When an artificial finger is knocked, the push must not reach its drive, so slider and finger are joined by a chain of two links that pulls but folds. This is the link on the slider's side. It turns on two parallel 2 mm steel pins, 5.5 mm apart, and sits at both ends in slots 2.7 mm wide. At the finger's end the slot leaves 2.8 mm beyond the pin; at the slider's end it is 6 mm deep. The pull reaches 180 N. The joint is open to crumbs and sweat and rarely sees oil, and a year's hands take 1,200 of them.

A flat link is enough, because the load is a straight pull between two pins. I cut it by laser from 2.5 mm brass sheet, which runs on steel pins with little oil and doesn't rust. In the 2.7 mm slots it has 0.1 mm of play on each side.

Both ends are rounded at 2 mm about the pins. That stays within the 2.8 mm behind the finger-side pin, so the link can swing freely when the chain folds. The sides run straight between the ends, 4 mm apart.

Beside each hole, 2 x 0.98 x 2.5 mm = 4.9 mm² carries 180 N, or 37 MPa, and the pin's bearing pressure is about the same. Both are modest for this brass. The laser leaves the holes rough and slightly tapered, so both are reamed to 2.03 mm, a running fit on the pins.

The model, in CadQuery:

```python
"""Folding link. With the drive link it only pulls: the two fold under a push, which spares screw and motor."""

import cadquery as cq

PIN_FREE = 2.03
BRASS_SHEET = 2.5
FOLDING_LINK = 5.5
LINK_END = 2

spine = [(0, 0), (0, FOLDING_LINK)]
width = 2 * LINK_END
thickness = BRASS_SHEET

result = (
    cq.Workplane("YZ")
    .pushPoints([(0, FOLDING_LINK / 2)])
    .slot2D(FOLDING_LINK + width, width, 90)
    .pushPoints(spine)
    .circle(PIN_FREE / 2)
    .extrude(thickness / 2, both=True)
)
```
